Inside a toy quadcopter this part carries four 7 x 16 mm motors (rear faces at z 5.5) at x, y = 0, ±47.5 and ±40, 0; each pulls up with 0.27 N, takes knocks of 1 N and has two 0.6 mm leads, which leave by a nib 1.8 mm wide, 0.8 mm thick and 1 mm deep under the rear face, 2 mm from the motor's axis toward the core. A circuit board, pressed at 0, 3, lies at z 22, with 1.7 mm screws at ±(8.3, -7.5), 1.6 mm holes at ±(8.3, 7.5), a 5 x 3.4 mm plug below at 5.15, -16.7 and 4.2 x 4.5 mm motor sockets starting 4.2 mm out along y, 1.2 along x. Four 1.7 mm screws at ±10.5, ±13 clamp it between a tray (z 16.5, 1.8 mm pin at 13.5, -18) and a cover with 3.6 mm posts and a 1.6 x 1 mm fin at -6.8, -13; caps hook on at z 16.5 by three loops per motor, with 2 mm slots, 200,000 frames a year.

Four motors must stay upright on light arms, so core, arms and cups are one polypropylene injection moulding.

Each arm is a channel 3.8 mm wide and 4 mm high with 1 mm walls. A 1 N knock acts 28 mm from the core: 28 N mm / 6.2 mm³ = 4.5 MPa. The channel is open below, so the leads are pressed in, one above the other, between two ribs 0.5 mm apart, which squeeze each lead by at least 0.1 mm. Two 0.6 mm leads side by side would only just fill a gap of 1.2 mm, and nothing would grip them. In a gap of 1 mm they could still slip past each other and hang loose. Its walls run on through the core as 1.1 mm ribs, round a bay for each motor plug. The hollows, bays and channels under the deck are 3 mm deep, and with straight walls they would shrink tight onto the mould's cores; so they have 0.5° of draft, which narrows them by 0.03 mm a side toward the deck.

The cup's bore is 6.9 mm at the foot and widens upward for draft, so it grips the lowest 5 mm of the can. A slot toward the arm lets the leads climb; three barbs on the other sides take the cap's loops.

Two bosses with 1.35 mm pilots and two pinned rests carry the board, and a plain rest near the middle takes the push on it. A sleeve guides the battery plug. The eye for the tray's pin stands at one corner only.

CAD program (CadQuery, mm):

```python
"""Cross frame."""

import math
import cadquery as cq

PITCH_ARM, ROLL_ARM = 47.5, 40
ROTORS = {"nose": (0, -PITCH_ARM), "right": (-ROLL_ARM, 0), "tail": (0, PITCH_ARM), "left": (ROLL_ARM, 0)}
HEADING = {name: math.degrees(math.atan2(y, x)) for name, (x, y) in ROTORS.items()}
WALL, PLATE, DRAFT, PLAY = 1, 1.2, 1, 0.1
SCREW_CLEAR_D = 1.9
PILOT_D = 1.35
POST_X, POST_Y = 10.5, 13
POSTS = [(i * POST_X, j * POST_Y) for i in (-1, 1) for j in (-1, 1)]
DUCT_R = 23.7
MOTOR_D = 7
MOTOR_L = 16
MOTOR_Z = 5.5
NIB_R = 2
NIB_T = 0.8
NIB_W = 1.8
MOTOR_TOP_Z = MOTOR_Z + MOTOR_L
FRAME_Z, DECK_Z = 16.5, 20.5
CEILING_Z = DECK_Z - WALL
CORE_W, CORE_L, CORE_R, LOBE_D, SPIGOT_DEPTH = 25, 39, 3, 5.2, 0.6
ARM_W = 3.8
CHANNEL_W = ARM_W - 2 * WALL
CUP_D, CUP_BORE_D, CUP_DRAFT, BORE_DRAFT, CUP_LEDGE_D, CUP_LEAD = 9.3, 6.9, 0.75, 0.55, 5.6, 0.3
CUP_RIM_Z, CONE_Z, NUB_Z, NUB_D, NUB_HOLE_D = 4.4, 3, 1.8, 2.8, 1
WINDOW_W, WINDOW_R, WINDOW_Z = 2.6, 2.2, 13
CUP_TOP_Z = MOTOR_TOP_Z - PLAY
BARB_ANGLES, BARB_W, BARB_R, BARB_LAND, BARB_H = (-90, 0, 90), 1.8, 5.2, 0.4, 2
BOARD_Z = 22
BOARD_SCREWS, BOARD_RESTS = [(-8.3, 7.5), (8.3, -7.5)], [(-8.3, -7.5), (8.3, 7.5)]
BOSS_D = 3.4
REST_D = 2.4
PIN_D = 1.4
PIN_Z = 23
REST_W = 3  # under the switch, where it takes the finger's push
BAY_W, BAY_L, BAY_TAPER, RIB_T = 5.2, 5.4, 4, 1.1  # each arm's two walls run on through the core, round the bay of its motor plug
BAY_START = {"nose": BAY_W / 2 + RIB_T, "right": 0.7, "tail": BAY_W / 2 + RIB_T, "left": 0.7}  # from the middle
NIP_D, NIP_GAP, NIP_BACK = 1, 0.5, 9  # two ribs in each channel grip the leads, one above the other
HOLLOW_DRAFT = 0.5  # of the hollows, bays and channels under the deck
CLOCK_AT = (13.5, -18)
CLOCK_D = 3.9
CLOCK_PIN_D = 1.8
POST_D = 3.6
FIN_AT = (-6.8, -POST_Y)
FIN_W = 1.6
SOCKET_X = 5.15
SOCKET_W = 5
PLUG_AT = (SOCKET_X, -16.7)
PLUG_L = 3.4


def slope(degrees):
    return math.tan(math.radians(degrees))


def level(z):
    return cq.Workplane("XY", origin=(0, 0, z))


def turned(name, along, across, z):
    """A point given along and across one rotor's arm, from the middle of the craft."""
    c, s = math.cos(math.radians(HEADING[name])), math.sin(math.radians(HEADING[name]))
    return round(along * c - across * s, 3), round(along * s + across * c, 3), z


def reach(name):
    return math.hypot(*ROTORS[name])


def spin(part, degrees):
    """The part turned about the z axis."""
    return part.rotate((0, 0, 0), (0, 0, 1), degrees)


def cones(points, bottom, top, height):
    """Upright cones that stand on the points, given their two radii."""
    cone = cq.Solid.makeCone(bottom, top, height)
    return cq.Workplane("XY").pushPoints(points).eachpoint(lambda loc: cone.moved(loc), True)


def flare(outline, height, draft):
    """A block that widens from its outline, upward or (with a negative height) downward."""
    wide = outline.offset2D(abs(height) * slope(draft), "intersection")[0]
    return cq.Workplane(obj=cq.Solid.makeLoft([outline, wide.translate(cq.Vector(0, 0, height))], True))


def rounded_block(width, length, radius, z, height, draft):
    outline = cq.Sketch().rect(width, length).vertices().fillet(radius)
    return level(z).placeSketch(outline).extrude(height, taper=draft)


def make_core_block(low, high, draft):
    """The frame's core with its four screw lobes, solid."""
    height = high - low
    lobes = cones([(x, y, low) for x, y in POSTS], LOBE_D / 2, LOBE_D / 2 - height * slope(draft), height)
    return rounded_block(CORE_W, CORE_L, CORE_R, low, height, draft).union(lobes)


def make_window(top, width=WINDOW_W, inner=WINDOW_R):
    """The room of one window in a motor cup, toward +x and open downward."""
    outline = level(top).center(inner + CUP_D / 4, 0).rect(CUP_D / 2, width).val()
    return flare(outline, -top, CUP_DRAFT)


def cup_hollow():
    """The room in a motor cup."""
    bore, ledge = CUP_BORE_D / 2, CUP_LEDGE_D / 2
    waist = bore + (WINDOW_Z - MOTOR_Z) * slope(BORE_DRAFT)
    mouth = waist + (CEILING_Z - WINDOW_Z) * slope(CUP_DRAFT)
    return (
        cq.Workplane("XZ")
        .polyline([(0, 0), (NUB_HOLE_D / 2, 0), (NUB_HOLE_D / 2, CONE_Z + WALL), (NUB_D / 2, CONE_Z + WALL), (ledge, MOTOR_Z - 2 * CUP_LEAD), (ledge, MOTOR_Z), (bore, MOTOR_Z),
                   (waist, WINDOW_Z), (mouth, CEILING_Z), (mouth + 2 * PLAY, CUP_TOP_Z), (0, CUP_TOP_Z)])
        .close()
        .revolve(360, (0, 0, 0), (0, 1, 0))
    )


def make_barb():
    """A ramp on the cup's wall, toward +x, over which one loop of the motor cap snaps."""
    root = (CUP_D - WALL) / 2
    return (
        cq.Workplane("XZ")
        .polyline([(root, FRAME_Z), (BARB_R, FRAME_Z), (BARB_R, FRAME_Z + BARB_LAND), (root, FRAME_Z + BARB_LAND + BARB_H)])
        .close()
        .extrude(BARB_W / 2, both=True)
    )


def make_arm(length):
    """One arm with its motor cup: the cup at the origin, the arm toward -x."""
    barb, window, r, lean = make_barb(), make_window(WINDOW_Z), CUP_D / 2, slope(CUP_DRAFT)
    arm = (
        cq.Workplane("XZ")
        .polyline([(0, NUB_Z), (NUB_D / 2 - PLAY, NUB_Z), (NUB_D / 2, CONE_Z), (r - 2 * CUP_LEAD, CUP_RIM_Z), (r - lean * (FRAME_Z - MOTOR_Z), MOTOR_Z), (r, FRAME_Z),
                   (r - lean * (CUP_TOP_Z - FRAME_Z), CUP_TOP_Z), (0, CUP_TOP_Z)])
        .close()
        .revolve(360, (0, 0, 0), (0, 1, 0))
    )
    beam = level(FRAME_Z).center(-length / 2, 0).rect(length, ARM_W).extrude(DECK_Z - FRAME_Z, taper=DRAFT)
    arm = arm.union(beam).cut(cup_hollow())
    # Windows, and the slot in which the leads climb
    for angle in (0, 90, 180, 270):
        arm = arm.cut(spin(window, angle))
    arm = arm.cut(spin(make_window(CEILING_Z, CHANNEL_W - PLAY), 180))
    arm = arm.cut(spin(make_window(MOTOR_Z, NIB_W + 2 * PLAY, NIB_R - NIB_T / 2 - PLAY), 180))
    for angle in BARB_ANGLES:
        arm = arm.union(spin(barb, angle))
    return arm


def bay_outline(name, z, wall=0):
    """The bay of one motor plug, which narrows to the arm's channel; with wall, the outside of the ribs round it."""
    start, wide, narrow = BAY_START[name], BAY_W / 2 + wall, CHANNEL_W / 2 + wall
    half = [(start - wall, wide), (start + BAY_L + wall / 4, wide), (start + BAY_L + BAY_TAPER + wall / 4, narrow)]
    if wall:
        half.append((reach(name) - DUCT_R, narrow))
    points = [(u, -v) for u, v in half] + half[::-1]
    return cq.Wire.makePolygon([cq.Vector(*turned(name, u, v, z)) for u, v in points], close=True)


def make_hollows():
    """The room under the deck, between the ribs and the battery plug's sleeve, and a channel for the leads under each arm."""
    height = CEILING_Z - FRAME_Z
    post, nip, lean = (LOBE_D - WALL) / 2, NIP_D / 2, height * slope(HOLLOW_DRAFT)
    sleeve = level(FRAME_Z).center(*PLUG_AT).rect(SOCKET_W + 2 * PLATE, PLUG_L + 2 * PLATE).val()
    hollows = (
        rounded_block(CORE_W - 2 * WALL, CORE_L - 2 * WALL, CORE_R - WALL, FRAME_Z, height, HOLLOW_DRAFT)
        .cut(cones([(x, y, FRAME_Z) for x, y in POSTS], post, post + lean, height))
        .cut(flare(sleeve, height, HOLLOW_DRAFT))
    )
    for name in ROTORS:
        ribs = cq.Solid.makeLoft([bay_outline(name, FRAME_Z, RIB_T), bay_outline(name, CEILING_Z, RIB_T + lean)], True)
        start = BAY_START[name] + BAY_L
        length = reach(name) - MOTOR_D / 2 - start
        channel = level(FRAME_Z).center(start + length / 2, 0).rect(length, CHANNEL_W).extrude(height, taper=HOLLOW_DRAFT)
        nips = [turned(name, reach(name) - NIP_BACK, side * (NIP_GAP + NIP_D) / 2, FRAME_Z) for side in (1, -1)]
        hollows = (
            hollows.cut(cq.Workplane(obj=ribs))
            .union(spin(channel, HEADING[name]))
            .cut(cones(nips, nip, nip + lean, height))
        )
    return hollows


def make_frame():
    height = DECK_Z - FRAME_Z
    # Core, arms and clocking eye
    frame = make_core_block(FRAME_Z, DECK_Z, DRAFT)
    for name, (x, y) in ROTORS.items():
        arm = make_arm(reach(name) - CORE_W / 4)
        frame = frame.union(spin(arm, HEADING[name]).translate((x, y, 0)))
    eye = [(*CLOCK_AT, FRAME_Z)]
    bore = (CLOCK_PIN_D + PLAY) / 2
    frame = (
        frame.union(cones(eye, CLOCK_D / 2, CLOCK_D / 2 - height * slope(DRAFT), height))
        .cut(cones(eye, bore, bore + height * slope(DRAFT), height))
        .cut(cones(eye, bore + CUP_LEAD, bore - CUP_LEAD, 2 * CUP_LEAD))
    )
    # The hollows under the deck, and the channels for the leads
    frame = frame.cut(make_hollows())
    # Bays for the motor plugs, the sleeve's bore, and the slot for the cover's fin
    for name in ROTORS:
        bay = cq.Solid.extrudeLinear(bay_outline(name, FRAME_Z), [], cq.Vector(0, 0, CEILING_Z - FRAME_Z), HOLLOW_DRAFT)
        frame = frame.cut(cq.Workplane(obj=bay)).cut(flare(bay_outline(name, CEILING_Z), WALL, DRAFT))
    plug = level(DECK_Z).center(*PLUG_AT).rect(SOCKET_W + 2 * PLAY, PLUG_L + 2 * PLAY).val()
    frame = frame.cut(flare(plug, FRAME_Z - DECK_Z, BORE_DRAFT))
    frame = frame.cut(level(CEILING_Z).center(*FIN_AT).rect(FIN_W + 4 * PLAY, WALL + 6 * PLAY).extrude(WALL))
    # Bosses, rests and locating pins for the flight board
    boss_feet = [(x, y, FRAME_Z) for x, y in BOARD_SCREWS]
    frame = (
        frame.union(level(CEILING_Z).pushPoints(BOARD_SCREWS).circle(BOSS_D / 2).extrude(BOARD_Z - CEILING_Z))
        .union(cones(boss_feet, BOSS_D / 2, BOSS_D / 2 + (CEILING_Z - FRAME_Z) * slope(DRAFT), CEILING_Z - FRAME_Z))
        .union(level(DECK_Z).center(0, (BAY_W + RIB_T) / 2).rect(REST_W, RIB_T - 2 * PLAY).extrude(BOARD_Z - DECK_Z))
        .union(level(DECK_Z).pushPoints(BOARD_RESTS).circle(REST_D / 2).extrude(BOARD_Z - DECK_Z))
        .union(level(DECK_Z).pushPoints(BOARD_RESTS).circle(PIN_D / 2).extrude(PIN_Z - DECK_Z))
    )
    frame = (
        frame.copyWorkplane(level(BOARD_Z))
        .pushPoints(BOARD_SCREWS)
        .cskHole(PILOT_D, SCREW_CLEAR_D, 90, BOARD_Z - FRAME_Z)
    )
    # Screw holes with seats for the cover's posts
    return (
        frame.copyWorkplane(level(DECK_Z))
        .pushPoints(POSTS)
        .cboreHole(SCREW_CLEAR_D, POST_D + PLAY, SPIGOT_DEPTH, DECK_Z - FRAME_Z)
    )


result = make_frame()
```
